Samples in a 250 mL funnel need a cover through which staff can dose, rinse and vent at the same time, using male luer fittings to ISO 80369-7. The funnel's rim is 77.2 mm outside, 69 mm inside and 2.5 mm high; each opening must also take a silicone cap that grips with a 6.8 mm band and is 9.5 mm deep inside, and pulling a cap off, at about 6 N, must not lift the cover. Suction below the filter reaches 85 kPa and must never hold the cover down, even with all caps on; the next cover is 140 mm away, centre to centre, with 50 mm to be kept free for a gloved hand, and the 4,500 made each year are washed in detergent and ethanol and steamed at 121 °C.

If the funnel were sealed, full vacuum would press the cover down with 0.085 × π × 34.5² = 318 N. A groove 2 mm wide and 0.4 mm deep therefore crosses the rim and lets air in when all three ports are capped.

The 2 mm top lies flat on the rim, so the cover cannot be drawn further on. The skirt has 0.2 mm of play all round, and only three short ribs grip, each 0.12 mm into the rim's edge. By estimate they hold about 14 N, more than a cap's 6 N. They stand away from the groove, so air can reach it.

Each port does two jobs. Inside is a luer bore with a 6% taper, 4.29 mm at its mouth. Outside is a spout 9 mm long, tapering from 7.2 to 6.8 mm, which stretches the cap's band.

A lip 85 mm across gives fingers an edge to lift and leaves 55 mm to the next cover. Polypropylene stands the steam and ethanol, and the shape pulls straight out of an injection mould.

The part in build123d (millimetres):

```python
"""Lid."""

from build123d import *

SPOUT_D, SPOUT_TIP, SPOUT_L = 7.2, 6.8, 9
WALL = 2.2
RIM_D = 77.2
RIM_H = 2.5
LID_D, LID_H, LID_T, LID_LIP_D, LID_LIP_H, LID_PORT_R = 81, 10.5, 2, 85, 2, 24
LID_PLAY, LID_GRIP, LID_RIBS, LID_RIB_ARC = 0.2, 0.12, 3, 6  # the lid lies on the rim, and ribs in its skirt grip the rim's edge
BLEED_W, BLEED_DEPTH = 2, 0.4  # a groove over the rim keeps the vacuum off a capped lid
LUER_D, LUER_TAPER = 4.29, 0.06  # female luer (ISO 80369-7) in each lid port


def outline(points, plane=Plane.XZ):
    """A closed sketch through the corners; a third number rounds a corner."""
    with BuildSketch() as sketch:
        with BuildLine():
            Polyline([p[:2] for p in points], close=True)
        make_face()
        for a, b, radius in (p for p in points if len(p) == 3):
            fillet(sketch.vertices().sort_by_distance((a, b, 0))[0], radius)
    return plane * sketch.sketch


skirt, crest, end, top = RIM_D / 2 + LID_PLAY, RIM_D / 2 - LID_GRIP, LID_T - LID_H, LID_T + SPOUT_L
rib = [(skirt + 0.3, 0.3), (crest, 0.3), (crest, 1 - RIM_H), (skirt + 0.3, -2 - RIM_H)]
with BuildPart() as lid:
    revolve(outline([(0, 0), (skirt, 0, 0.5), (skirt + 0.15, end + 0.5), (skirt + 0.65, end), (LID_LIP_D / 2, end), (LID_LIP_D / 2 - 0.1, end + LID_LIP_H, 1),
                     (LID_D / 2 + 0.1, end + LID_LIP_H, 0.5), (LID_D / 2 - 0.1, LID_T, 1.5), (0, LID_T)]), Axis.Z)
    for k in range(LID_RIBS):
        revolve(Rot(0, 0, 360 / LID_RIBS * (k + 0.5)) * outline(rib), Axis.Z, LID_RIB_ARC)
    with Locations((skirt, 0, 0)):
        Box(3 * WALL, BLEED_W, 2 * BLEED_DEPTH, align=(Align.MAX, Align.CENTER, Align.CENTER), mode=Mode.SUBTRACT)
    with PolarLocations(LID_PORT_R, 3):
        with Locations((0, 0, LID_T + SPOUT_L / 2)):
            Cone(SPOUT_D / 2, SPOUT_TIP / 2, SPOUT_L)
        with Locations((0, 0, top / 2)):
            Cone((LUER_D - LUER_TAPER * top) / 2, LUER_D / 2, top, mode=Mode.SUBTRACT)

result = lid.part
```
